Please design the block that presses on one leg of a copper tube while it is bent. It turns freely on a steel pin, 13 mm thick and 30 mm long between a crossbar and the pin's 24 mm head. Use the pin's axis and the middle of its length as datum; the tube lies across the axis at that middle.

The fitter turns the block by hand to suit his tube, either 3/4 inch (19.05 mm) or 7/8 inch (22.23 mm) outside. The tube slides along the block as it bends, and must not be scored or flattened. With the tube jammed, the force is 2.5 kN, square to the tube. The block gets wet, oily and dropped. Each tool has two, so we need 16,000 a year.

Soft copper slides on it, so the block is plastic: PA6 with 30% glass, injection moulded, which suits 16,000 a year and turns on the pin without a bush.

It is about 25 mm square and 29.6 mm high, 0.4 mm shorter than the pin's shank, so it stays free. One face has the groove for 3/4 inch, 3 mm deep, the opposite face that for 7/8 inch, 4 mm deep. Both are 0.2 mm wider than their tube. Slides in the mould form them.

The bore is 13.2 mm at its middle and opens slightly toward both ends for draft. Over the pin 2.5 kN is about 6.5 MPa. Between the deeper groove and the bore 1.9 mm is left, and there the tube only presses the wall onto the pin.

Ring-shaped hollows at both ends and four deep holes toward the corners thin the thick block, so that it sinks less as it cools. The walls are not even: beside the holes they are about 2 mm, but at mid-height 5.9 mm is left between the bore and the two sides without grooves. Those sides may sink a little, which does no harm, as nothing bears on them.

The part in CadQuery (millimetres):

```python
"""Wide block."""

import cadquery as cq

WIDE_TUBES = (19.05, 22.23)
GROOVE_PLAY = 0.2
GROOVE_DEPTHS = (3, 4)
BLOCK = 25
BLOCK_H = 29.6
HUB_R, CORE_R, CORE_DEPTH = 8.6, 10.5, 7  # inside the blocks
SHANK_D = 13


def block_grooves(tubes):
    """The grooves on a block's rear and front faces."""
    grooves = cq.Workplane("XZ")
    for side, tube, depth in zip((-1, 1), tubes, GROOVE_DEPTHS):
        r = (tube + GROOVE_PLAY) / 2
        groove = (
            cq.Workplane("XZ")
            .moveTo(side * (BLOCK / 2 - depth + r), 0)
            .circle(r)
            .extrude(BLOCK / 2 + 1, both=True)
        )
        grooves = grooves.add(groove)
    return grooves.combine()


def block_cores():
    """A block's bore, and the hollows that open in its ends"""
    face, floor, bore = BLOCK_H / 2, BLOCK_H / 2 - CORE_DEPTH, SHANK_D / 2 + 0.1
    shank = (
        cq.Workplane("XZ")
        .polyline([(0, 0), (bore, 0), (bore + 0.15, face), (0, face)])
        .close()
        .revolve(360, (0, 0, 0), (0, 1, 0))
    )
    ring = (
        cq.Workplane("XZ")
        .polyline([(HUB_R, face), (HUB_R + 0.1, floor), (CORE_R - 0.1, floor), (CORE_R, face)])
        .close()
        .revolve(360, (0, 0, 0), (0, 1, 0))
        .faces("<Z")
        .edges()
        .fillet(0.8)
    )
    holes = (
        cq.Workplane("XY", origin=(-0.4, 0, -face))
        .rarray(10.8, 17.6, 2, 2)
        .circle(1.9)
        .extrude(BLOCK_H - 6, taper=0.6)
    )
    return shank.union(ring).mirror("XY", union=True).union(holes)


tubes = WIDE_TUBES

part = (
    cq.Workplane("XY", origin=(0, 0, -BLOCK_H / 2))
    .placeSketch(cq.Sketch().rect(BLOCK + 0.3, BLOCK + 0.3).vertices().fillet(1.5))
    .extrude(BLOCK_H, taper=0.6)
    .faces(">Z")
    .edges()
    .fillet(0.6)
)

result = part.cut(block_grooves(tubes)).cut(block_cores())
```
